Outer half of a leg brace's thigh section. Datum: knee axis, x back, y up, z outward from the knee joint's leg side.

The thigh is an oval 142 x 107 mm at y 0 (centre x -27, z -60) and 204 x 154 at y 400 (x -58). The knee joint is a 46 mm disc on the axis with a neck from x -20.5 to 9.5, up to y 80. From it a 16 x 5 mm steel bar (outer face z 5) rises at x -6 to y 220, leaning out 4.5 degrees, and brings 60 N m.

Two trays lie 1.7 mm off the thigh and must show: 44 x 96, 12 deep, at (-42, 244), and 44 x 80, 11 deep, at (-17, 347). A strap pulls 230 N at (-47, 100); an 18 mm cap, held by an M3 screw, sits at (28, 208). The inner half joins behind the limb at z -82. Cables run under the shell from tray to tray and down to the knee joint, and a 1.5 mm casing, which lies on the thigh and is cemented into the shell, covers them toward the leg.

Sweat, rain, -10 to +45 °C. 100 a year; no tool over EUR 3,000.

The tool limit rules out a mould for a piece 400 mm tall, so I vacuum-form it over a copy of the thigh. PC-ABS is tough and can be cemented to the inner half. The sheet starts at 5 mm and ends at 3.

The steel bar carries the 60 N m, and the shell spreads it over the leg. The former has a flat where the bar is glued, so that the glue line is even, and another under the strap. It also swells out round the trays, which leaves a hollow behind the skin.

After forming, the edge and two windows are routed. The windows have 0.2 mm of play round the trays, which stand 1.5 and 1 mm proud of the skin. The lower edge keeps 0.5 mm from the knee joint. A 4.2 mm hole takes the strap's rivet, and the cap gets a shallow spot face of 18.4 mm. The front stays open so that the leg can go in.

The model, in build123d:

```python
"""Thigh shell."""

import functools
import math
from build123d import *

BAR_X = -6  # the bars run ahead of the knee axis
BAR_T = 5
BAR_EDGE = 0.5
POCKET_L = 27
POCKET_R = 2
BAR_HOLES = (8.5, 20.5)  # from the pocket's closed end
UPPER_BAR_KINK, UPPER_BAR_TOP, UPPER_BAR_SLOPE = 83, 220, 4.5
SINK_OVER = 1.4  # a countersink opens out so far above its screw's head
ELASTIC_BED = 0.5  # glue line on the outer bars, kept by glass beads
HEAD_R, NECK_FRONT, NECK_BACK, NECK_TOP = 23, -20.5, 9.5, 80
FRONT_BLEND, BACK_BLEND, NECK_CORNER = 100, 25, 3.5
HINGE_Z = -118.5
THIGH_CAST = ((0, -27, -60, 71), (400, -58, -60, 102), 0.755, (2.4, 3), 0)
WALL = 3
CASING_T = 1.5
JOINT_GAP = 0.5
WINDOW_PLAY = 0.2
THIGH_BEADS = ((65, 115, 96, 96, 9.5, 32, 22), (68, 115, 232, 250, 9.5, 30, 23), (-30, 56, 86, 402, CASING_T + 0.1, 22, 40))  # the last is the rebate for the casing
BATTERY_LAND, CONTROL_LAND, CABLE_LAND, NOSE_LAND = (48, 100, 30, 60), (46, 82, 33, 28), (30, 110, 36, 50), (6, 10, 17, 34)
UPPER_BAR_LAND, STRAP_LAND, CAP_LAND = (20, 110, 34, 60), (34, 50, 12, 20), (13, 14, 14, 24)
LAND_RISE = 20  # the highest that a land stands off the cast
BATTERY_RIM, CONTROL_RIM, NOSE_AT = 10.5, 10, (-4, 80, 18.5)  # the shell's face on each tray, and over the knee cable
CABLE_LAND_AT = (22, 262, 9)
UPPER_BAR_AT = 85
THIGH_SIDE = -24, (((75, 50), (48, 55), (36, 57), (28, 54), (21, 44), (17, 33), (12, 28)),
                   ((-18, 13), (-33, 17.5), (-45, 24.5), (-59, 38), (-70, 61), (-80, 120), (-85, 165), (-89, 207), (-93, 249), (-96, 285), (-97, 303), (-93, 313), (-83, 322.5), (-67, 336), (-53, 348),
                    (-47, 361), (-46, 385), (-40, 398), (-25, 403), (-5, 402), (10, 396), (20, 385), (30, 377), (46, 372), (75, 370)))
THIGH_REAR = 17, (((425, 20), (400, 19), (377, 13), (335, -3), (296, -20), (272, -36), (261, -54), (257, -80), (254, -102), (254, -120), (258, -145)), ((258, -165), (5, -165)),
                  ((5, -112), (36, -110), (52, -103), (61, -93), (66, -80), (68, -60), (66, -39), (60, -22), (53, -15), (41, -11), (5, -4)), ((5, 45), (425, 45)))
THIGH_SEAM = -82
TRAY_W = 44
TRAY_R = 4
TRAY_SEAT = 1.7
CONTROL_AT = (21, 347)
CONTROL_TURN = 1
CONTROL_L = 80
BATTERY_AT = (2.5, 244)
BATTERY_TURN = 0
BATTERY_TRAY_L = 96
STRAP_T = 1.5
LAYER_GAP = 0.2
LOOP_WIRE = 4
LOOP_SPAN = 16
RIVET_HOLE = 4.2
PATCH_L = 30  # sewn on to double a strap's riveted end
REAR_CAP_AT, REAR_CAP_TURN, CAP_HOLE = (41.5, 208, 11.7), 25, 3.4
CAP_SEAT, CAP_SINK = 18.4, 0.4  # a spot face under the rear cap
CHAFE_REACH = 20
THIGH_STRAP = dict(at=(-47, 100), tilt=(21, 2), start=(15, -8), arcs=((-24.5, 28.3, 30), (-30, 89.5, 24)), over=(), end=(-19, -4.8), rivet=PATCH_L / 2, chafe=(-6, 125.2, 9), loop=20)
UPPER_POCKET = NECK_TOP - POCKET_L


def polar(r, angle):
    return r * math.cos(math.radians(angle)), r * math.sin(math.radians(angle))


def tan(angle):
    return math.tan(math.radians(angle))


def patch(x0, x1, y0, y1, r=0):
    """A rectangle given by its sides."""
    with BuildSketch() as sketch:
        with Locations(((x0 + x1) / 2, (y0 + y1) / 2)):
            RectangleRounded(abs(x1 - x0), abs(y1 - y0), r) if r else Rectangle(abs(x1 - x0), abs(y1 - y0))
    return sketch.sketch


def nearest(sketch, x, y):
    return sketch.vertices().sort_by_distance((x, y, 0))[0]


def cast_point(cast, angle, y, inset=0):
    low, high, ratio, fullness, taper = cast
    x, z, half = (a + (b - a) * (y - low[0]) / (high[0] - low[0]) for a, b in zip(low[1:], high[1:]))
    across, along = polar(1, angle)
    power = fullness[along > 0]
    r = (abs(along) ** power + abs(across) ** power) ** (-1 / power)
    return Vector(x + (half - inset) * r * along, y, z + (half * ratio * (1 - taper * r * along) - inset) * r * across)


def cast_normal(cast, angle):
    round_it = cast_point(cast, angle + 0.1, 0) - cast_point(cast, angle - 0.1, 0)
    return round_it.cross(cast_point(cast, angle, 1) - cast_point(cast, angle, 0)).normalized()


def on_cast(cast, angle, y, height, inset=0):
    """The point at level y that lies a given height above the cast."""
    n = cast_normal(cast, angle)
    return cast_point(cast, angle, y, inset) + Vector(n.X, 0, n.Z) * (height / (1 - n.Y**2))


def fade(*beyond):
    """1 on a bead or land, and 0 at the end of its run-out."""
    return math.cos(math.pi / 2 * min(math.hypot(*(max(b, 0) for b in beyond)), 1)) ** 2


def model_point(cast, beads, lands, angle, y, inset=0, carved=True):
    """A point of the forming model: the cast, built up with beads and lands; if carved, a land also cuts into those before it."""
    point = cast_point(cast, angle, y, inset)
    for start, end, low, high, height, run_angle, run_y in beads:
        if share := round(fade(max(start - angle, angle - end) / run_angle, max(low - y, y - high) / run_y), 9):
            point += cast_normal(cast, angle) * (height * share)
    for face, (width, length, across, along) in lands:
        u, v, w = ((point - face.origin).dot(axis) for axis in (face.x_dir, face.y_dir, face.z_dir))
        rise = -w - inset if carved else max(-w - inset, 0)
        point += face.z_dir * (rise * fade((abs(u) - width / 2) / across, (abs(v) - length / 2) / along, (rise - LAND_RISE) / across))
    return point


def thickened(rows, wall, closed=False):
    """Rows of points on a surface, each moved outward square to it; the first and the last row stay in their planes."""
    beside = lambda row, k, step: row[(k + step) % len(row) if closed else min(max(k + step, 0), len(row) - 1)]
    moved = []
    for j, row in enumerate(rows):
        up = [b - a for a, b in zip(rows[j - 1], rows[j + 1])] if 0 < j < len(rows) - 1 else [Vector(0, 1, 0)] * len(row)
        moved.append([point + (beside(row, k, 1) - beside(row, k, -1)).cross(up[k]).normalized() * wall for k, point in enumerate(row)])
    return moved


def through(points, closed=False):
    return Edge.make_spline(points, periodic=closed, parameters=list(range(len(points) + closed)))


def seat(cast, angle, y, height, turn=0):
    """A frame that faces out of the cast, its y up the limb."""
    n = cast_normal(cast, angle)
    return Plane(origin=on_cast(cast, angle, y, height), x_dir=Vector(0, 1, 0).cross(n), z_dir=n).location * Rot(0, 0, turn)


CONTROL = seat(THIGH_CAST, *CONTROL_AT, TRAY_SEAT, CONTROL_TURN)
BATTERY = seat(THIGH_CAST, *BATTERY_AT, TRAY_SEAT, BATTERY_TURN)
REAR_CAP = seat(THIGH_CAST, *REAR_CAP_AT) * Rot(0, REAR_CAP_TURN, 0)


def knee_plan(inset=0):
    """The teardrop outline of the knee joint."""
    r, front, back = HEAD_R - inset, NECK_FRONT + inset, NECK_BACK - inset
    with BuildSketch() as plan:
        Circle(r)
        add(patch(front, back, 0, NECK_TOP - inset))
        fillet(plan.vertices().group_by(Axis.Y)[-1], NECK_CORNER - inset)
        fillet(nearest(plan, front, math.sqrt(r**2 - front**2)), FRONT_BLEND + inset)
        fillet(nearest(plan, back, math.sqrt(r**2 - back**2)), BACK_BLEND + inset)
    return plan.sketch


def bar_holes(x, closed, way):
    return [(x, closed + way * along) for along in BAR_HOLES]


UPPER_BAR = dict(x=BAR_X, line=[(UPPER_POCKET + POCKET_R, BAR_T / 2), (UPPER_BAR_KINK, BAR_T / 2), (UPPER_BAR_TOP, BAR_T / 2 + (UPPER_BAR_TOP - UPPER_BAR_KINK) * tan(UPPER_BAR_SLOPE))],
                 screws=[(y, 0, -1) for _, y in bar_holes(0, UPPER_POCKET, 1)], leg=1, taps=(), edge=BAR_EDGE, bed=ELASTIC_BED)


def bar_line(bar):
    return [Vector(bar["x"], y, z) for y, z in bar["line"]]


def bar_frame(bar):
    """At the start of the leg that lies in the shell: y along it, z away from the wearer."""
    start, end = bar_line(bar)[bar["leg"] :][:2]
    across = (end - start).cross(Vector(0, 0, start.Z - HINGE_Z / 2))
    return Plane(start, x_dir=across, z_dir=across.cross(end - start)).location


FOLD_R = (LOOP_WIRE + STRAP_T) / 2 + 0.05
CHAFE_WIRE = (-CHAFE_REACH, FOLD_R + STRAP_T / 2)


def strap_plane(strap):
    return Pos(*strap["at"]) * Rot(0, 0, strap["tilt"][0]) * Rot(strap["tilt"][1] - 90, 0, 0)


def chafe_place(strap):
    u, v, turn = strap["chafe"]
    return Pos(u, v) * Rot(0, 0, turn)


def loop_place(strap):
    """The loop's frame: its short side lies in the chafe, along z, and its long side toward -x."""
    return Pos((chafe_place(strap) * Pos(*CHAFE_WIRE)).position) * Rot(0, 0, strap["loop"])


def strap_course(strap):
    """The band's middle line as circles (u, v, radius) that it passes; a positive radius turns left."""
    wire = (loop_place(strap) * Pos(-LOOP_SPAN, 0)).position
    back = [(u, v, r + STRAP_T + LAYER_GAP) for u, v, r in reversed(strap["arcs"])]
    return [(*strap["start"], 0), *[(u, v, -r) for u, v, r in strap["arcs"]], (wire.X, wire.Y, FOLD_R), *back, *strap["over"], (*strap["end"], 0)]


def straights(course):
    """The straight runs between the circles: (start, end, heading)."""
    runs = []
    for (x0, y0, r0), (x1, y1, r1) in zip(course, course[1:]):
        heading = math.degrees(math.atan2(y1 - y0, x1 - x0) - math.asin((r1 - r0) / math.hypot(x1 - x0, y1 - y0)))
        right = Vector(*polar(1, heading - 90))
        runs.append((Vector(x0, y0) + right * r0, Vector(x1, y1) + right * r1, heading))
    return runs


def strap_seat(strap):
    """On the shell under the strap's rivet, z outward."""
    start, _, heading = straights(strap_course(strap))[0]
    along, out = Vector(*polar(1, heading)), Vector(*polar(1, heading + 90))
    return Plane(start + along * strap["rivet"] - out * STRAP_T / 2, x_dir=along, z_dir=out).location


def chafe_seat(strap):
    return chafe_place(strap) * Rot(-90, 0, 0)


def strap_seats(strap):
    return [strap_plane(strap) * place for place in (strap_seat(strap), chafe_seat(strap))]


def land(place, size):
    return Plane(place), size


def bar_land(bar, along, size):
    return land(bar_frame(bar) * Pos(0, along, BAR_T / 2 + bar["bed"]), size)


def strap_land(strap):
    return land(strap_seats(strap)[0] * Pos(0, 0, -WALL), STRAP_LAND)


def tray_plan(length):
    return patch(-TRAY_W / 2 - WINDOW_PLAY, TRAY_W / 2 + WINDOW_PLAY, -length / 2 - WINDOW_PLAY, length / 2 + WINDOW_PLAY, TRAY_R + WINDOW_PLAY)


def trim_plan(runs):
    """Runs, joined by straight lines: two places are a line, three an arc, and more a smooth curve."""
    with BuildSketch() as plan:
        with BuildLine():
            for run, following in zip(runs, runs[1:] + runs[:1]):
                {2: Line, 3: ThreePointArc}.get(len(run), Spline)(*run)
                Line(run[-1], following[0])
        make_face()
    return plan.sketch


def trim(view, floor, keep, opening=None):
    """One view of the router: what stays, and an opening in it; both are cut down to the floor."""
    return dict(view=view, floor=floor, keep=keep, opening=opening)


def side_trim(edge, opening=None):
    return trim(Plane.XY, edge[0], trim_plan(edge[1]), opening)


def rear_trim(edge, seam, way):
    return trim(Plane.YZ, edge[0], trim_plan(edge[1]) & patch(-500, 500, seam, seam + way * 200))


THIGH_SHELL = dict(
    cast=THIGH_CAST, beads=THIGH_BEADS, angles=(-50, 115), levels=(0, 420), pull=30,
    lands=[land(seat(THIGH_CAST, *CABLE_LAND_AT), CABLE_LAND), land(BATTERY * Pos(0, 0, BATTERY_RIM - WALL), BATTERY_LAND), land(CONTROL * Pos(0, 0, CONTROL_RIM - WALL), CONTROL_LAND),
           bar_land(UPPER_BAR, UPPER_BAR_AT, UPPER_BAR_LAND), land(Pos(*NOSE_AT) * Pos(0, 0, -WALL), NOSE_LAND), strap_land(THIGH_STRAP), land(REAR_CAP * Pos(0, 0, CAP_SINK - WALL), CAP_LAND)],
    trims=[trim(Plane(BATTERY), BATTERY_RIM - 2 * WALL, None, tray_plan(BATTERY_TRAY_L)), trim(Plane(CONTROL), CONTROL_RIM - 2 * WALL, None, tray_plan(CONTROL_L)),
           trim(Plane(REAR_CAP), 0, None, Circle(CAP_SEAT / 2)), side_trim(THIGH_SIDE, knee_plan(-JOINT_GAP)), rear_trim(THIGH_REAR, THIGH_SEAM, 1)],
    holes=[(strap_seats(THIGH_STRAP)[0], RIVET_HOLE), (REAR_CAP, CAP_HOLE)], screws=[])


def model_rows(form, step=2.5, rise=5):
    """Level rows of points on the model that a half shell is drawn over."""
    (first, last), (low, high) = form["angles"], form["levels"]
    levels = [low + k * rise for k in range(round((high - low) / rise) + 1)]
    rows = [[model_point(form["cast"], form["beads"], form["lands"], first + k * step, y) for k in range(round((last - first) / step) + 1)] for y in levels]
    rows[0], rows[-1] = ([Vector(point.X, y, point.Z) for point in row] for row, y in ((rows[0], low), (rows[-1], high)))
    return rows


def drawn_sheet(form):
    """The sheet as it lies on its model."""
    rows = model_rows(form)
    return Solid.make_loft([Wire([through(a), Edge.make_line(a[-1], b[-1]), through(b[::-1]), Edge.make_line(b[0], a[0])]) for a, b in zip(rows, thickened(rows, WALL))])


def routed(sheet, form):
    """A formed sheet, trimmed view by view and drilled."""
    with BuildPart() as shell:
        add(sheet)
        for cut in form["trims"]:
            with BuildSketch(cut["view"].offset(cut["floor"])):
                if cut["keep"]:
                    Rectangle(1000, 1000)
                    add(cut["keep"], mode=Mode.SUBTRACT)
                if cut["opening"]:
                    add(cut["opening"])
            extrude(amount=100, dir=cut["view"].z_dir, mode=Mode.SUBTRACT)
        for place, d in form["holes"]:
            with Locations(place):
                Cylinder(d / 2, 4 * WALL, mode=Mode.SUBTRACT)
        for place, d in form["screws"]:
            with Locations(place * Pos(0, 0, SINK_OVER)):
                CounterSinkHole(d / 2 + 0.2, 1.125 * d + SINK_OVER, depth=3 * WALL, counter_sink_angle=90)
    return shell.solids().sort_by(SortBy.VOLUME)[-1]


@functools.cache
def make_thigh_shell():
    return routed(drawn_sheet(THIGH_SHELL), THIGH_SHELL)


result = make_thigh_shell()
```
